- A folded sheet hood covers the optics that carry ultraviolet light to the sample in a laboratory instrument. Its four roof corners have bend reliefs, which are open to light. This part shuts them from inside.
- Hood, inside: 174.6 x 124.6 mm in plan, with a flat roof.
- Reliefs: 3 x 3 mm in plan at each outer corner. They also open the walls for 1.2 mm below the roof's underside. From there down to the hood's foot, the walls meet with a 0.2 mm gap at each corner.
- Room: the tallest optic's holder stands 8.3 mm below the roof's underside and must not be touched.
- The part hangs under the roof and carries no load. It sees scattered ultraviolet and should reflect little.
- The hood is lifted off for service, and the part must stay in it.
- 600 a year.

Four small openings have to be made dark without welding or filling them. One rectangle of black foam under the whole roof covers all four, and the walls locate it, where four loose patches would each need placing.

It measures 175.6 x 125.6 mm, 0.5 mm over the hood's inside on every side. The edges are therefore pressed against the walls and leave no slit for light. They shut the 0.2 mm gap between the walls only over the foam's own height. Below it the four gaps stay open, and each needs a strip of opaque black tape down the outside of the hood.

The thickness is 6 mm. The reliefs reach 1.2 mm below the roof, so 4.8 mm of foam edge still bears on solid wall beneath them. The tallest optic's holder keeps 2.3 mm of air.

A plain outline in one thickness is a single stroke of a steel-rule die. Adhesive holds the sheet to the roof, so it lifts away with the hood.

CAD program (CadQuery, mm):

```python
"""Box lining. Foam under the hood's roof, which covers its corner reliefs from inside.

x and y are counted from the instrument's origin, not from a corner of the sheet.
z = 0 is the foam's lower face; the upper face is glued to the roof.
"""

import cadquery as cq

THIN = 1.2
RING_SET = 3
LINER_X = (-279, -28)
LINER_Y = (-234, -53)
BOX_X = (LINER_X[1] + RING_SET, 152)
BOX_Y = (-180, LINER_Y[1])
LINING_T = 6

(x0, x1), (y0, y1) = ((a + THIN - 0.5, b - THIN + 0.5) for a, b in (BOX_X, BOX_Y))

result = (
    cq.Workplane("XY")
    .box(x1 - x0, y1 - y0, LINING_T, centered=False)
    .translate((x0, y0, 0))
)
```
